A concrete bucket hangs on two chain hoists, one at each end. Each hook block ends in an eye 96 mm across and 38 mm thick, held by a 35.7 mm pin between a pair of your pieces. That makes 48 a year.

Take the pin's axis as datum. The bucket's rim is 70 mm below it. The end wall, 6 mm sheet and 530 mm high from the rim down, has its inner face 44 mm outward of the pin. A tube, its corners rounded to 10 mm, runs along the wall's outside at the rim, flush with its top. Your piece stands inside the bucket, square to the wall.

One hoist lifts up to 3.2 t, or 39 kN with its peak; each piece takes half. Concrete pours past it, so it shouldn't form a shelf.

The wall is thin, so the load must enter it over a long seam. The lug runs 525 mm down the inner face, nearly the wall's full height. The 44 mm offset makes a moment of only 19.6 kN × 44 mm = 0.86 kNm, little for a seam that long.

It is laser-cut from 15 mm S355. The pin presses on the 36 mm hole with 19.6 kN / (36 × 15 mm) = 36 MPa. The head is 124 wide, which leaves 44 mm of steel on each side of the hole. It reaches over the wall's top edge and 12 mm onto the rim tube. The tube's rounded corner takes up 10 mm of that, so only 2 mm rests on its flat: the weld must fill the groove, and the long seam is what carries the load.

From 200 mm below the pin the lug tapers to 20 mm at its lower end, which saves steel where little load is left. Concrete slides past because the plate stands upright: only its top edge, 15 mm wide, faces up.

CAD program (build123d, mm):

```python
"""Bucket lug, drawn flat: the pin's axis is z, x points outward to the wall and y up."""

from build123d import *

Z = Vector(0, 0, 1)
HOOK_X = 600
HOOK_Z = 4830
LUG_T = 15
PIN_D = 36
BUCKET_X = 650
RIM_Z = 4760
BELT_Z = 4230
WALL = 6


def plate(t, outline, corner=0, at=0, mode=Mode.ADD):
    """An outline, t thick about z = at."""
    with BuildSketch(Plane.XY.offset(at - t / 2), mode=Mode.PRIVATE) as sketch:
        Polygon(*outline, align=None)
        if corner:
            fillet(sketch.vertices(), corner)
    extrude(sketch.sketch, amount=t, dir=Z, mode=mode)


def holes(d, spots):
    with Locations(*spots):
        Hole(d / 2)


wall, rim, belt = BUCKET_X - WALL - HOOK_X, RIM_Z - HOOK_Z, BELT_Z + 5 - HOOK_Z
with BuildPart() as lug:
    plate(LUG_T, [(wall, belt), (wall, rim), (62, rim), (62, 30), (30, 62), (-30, 62), (-62, 30), (-62, -200), (wall - 20, belt)])
    holes(PIN_D, [(0, 0)])

result = lug.part
```
